In the tail of a quadcopter frame, a video transmitter up to 14.5 mm thick lies on the floor, and a second level is needed over it. Three M3 standoffs, 15 mm high, stand at (±14.8, -35) and (0, -85.6), x right and y forward from the frame's centre. The deck's underside is 22 mm above the floor, and a battery strap has to pass between it and this part. Other standoffs, 4.7 mm in diameter, rise past at (±11.2, -29) and (±9, -87.5). The level should also take a board on a 20 mm square, M2, centred at y -62.6, and give a hold for cable ties near the tail. It carries only light electronics. 400 are required each year.

Height is the scarce thing here: 7 mm remains above the standoffs. A 2 mm plate leaves 5 mm for the strap. Phenolic laminate with carbon fibre is stiff enough for light boards, and a router cuts it without tooling. But carbon conducts, so the plate doesn't insulate: a board must stand on nylon spacers that keep its solder joints clear of the plate. These take from the strap's 5 mm: where a strap 2 mm thick crosses the board, spacers, board and parts may be only 3 mm high together.

The plate is a fork. Two legs, about 9 mm wide, run forward from the tail screw to the two front screws, and the space between them is open. The front two M2 holes lie in the legs, the rear two where the legs join.

The three fixing screws are countersunk, so that only 0.2 mm of head stands in the strap's way. Bosses of 4.2 mm radius surround them, and the front ones still clear the neighbouring standoffs by about 0.4 mm. Two ears at the tail have slots of 3.4 x 2.4 mm for cable ties.

The part in build123d (millimetres):

```python
"""Rear support."""

import math
from build123d import *

M3_SINK = 6
SUNK_HOLE_D = 3.4
M2_CLEAR = 2.2
PLATE_T = 2


def both_sides(*points):
    return [(side * x, y) for x, y in points for side in (1, -1)]


def four_ways(*points):
    return [(side * x, end * y) for x, y in points for side, end in ((1, 1), (-1, 1), (-1, -1), (1, -1))]


def around(centre, radius):
    """A corner of an outline that goes round a boss."""
    return (*centre, -radius)


SUPPORT_FRONT, SUPPORT_REAR = (14.8, -35), (0, -85.6)
SUPPORT_POSTS = [*both_sides(SUPPORT_FRONT), SUPPORT_REAR]
VIDEO_Y, VIDEO_PITCH = -62.6, 20  # video transmitter pattern 20 x 20, M2
VIDEO_HOLES = [(x, VIDEO_Y + y) for x, y in four_ways((VIDEO_PITCH / 2, VIDEO_PITCH / 2))]
SUPPORT_BOSS_R, TIE_EAR, TIE_EAR_R, TIE_SLOT = 4.2, (12.2, -81.1), 3.9, (3.4, 2.4)
SUPPORT = [  # the right half, from the gap between the legs round to the tail screw
    (3.4, -70, 3), (4.5, -44, 4), around(SUPPORT_FRONT, SUPPORT_BOSS_R), (13.8, -42, 6), (12.3, -75.5, 2),
    around(TIE_EAR, TIE_EAR_R), (5.5, -81.3, 2), around(SUPPORT_REAR, SUPPORT_BOSS_R)]


def outline(corners):
    """A flat shape from its corners, each rounded by its own radius; its edges run tangent onto the bosses."""
    following = corners[1:] + corners[:1]
    hand = math.copysign(1, sum(b[0] * a[1] - a[0] * b[1] for a, b in zip(corners, following)))
    legs = []
    for a, b in zip(corners, following):
        start, end, start_r, end_r = Vector(a[:2]), Vector(b[:2]), max(-a[2], 0), max(-b[2], 0)
        out = (end - start).normalized().rotate(Axis.Z, hand * math.degrees(math.acos((start_r - end_r) / (end - start).length)))
        legs.append((start + out * start_r, end + out * end_r))
    with BuildSketch() as shape:
        with BuildLine():
            for (_, _, radius), before, leg in zip(corners, legs[-1:] + legs, legs):
                if radius < 0:
                    TangentArc(before[1], leg[0], tangent=before[1] - before[0])
                Line(*leg)
        make_face()
        for radius in {radius for _, _, radius in corners if radius > 0}:
            fillet([shape.vertices().sort_by(lambda v: math.dist((v.X, v.Y), (x, y)))[0] for x, y, r in corners if r == radius], radius)
    return shape.sketch


def mirrored(corners):
    return [(-x, y, radius) for x, y, radius in reversed(corners) if x]


def symmetric(half):
    return outline(half + mirrored(half))


with BuildPart() as plate:
    with BuildSketch():
        add(symmetric(SUPPORT))
        with Locations(*both_sides(TIE_EAR)):
            SlotOverall(*TIE_SLOT, rotation=90, mode=Mode.SUBTRACT)
    extrude(amount=PLATE_T)
    with Locations(*[(x, y, PLATE_T) for x, y in SUPPORT_POSTS]):
        CounterSinkHole(SUNK_HOLE_D / 2, M3_SINK / 2, counter_sink_angle=90)
    with Locations(*VIDEO_HOLES):
        Hole(M2_CLEAR / 2)

result = plate.part
```
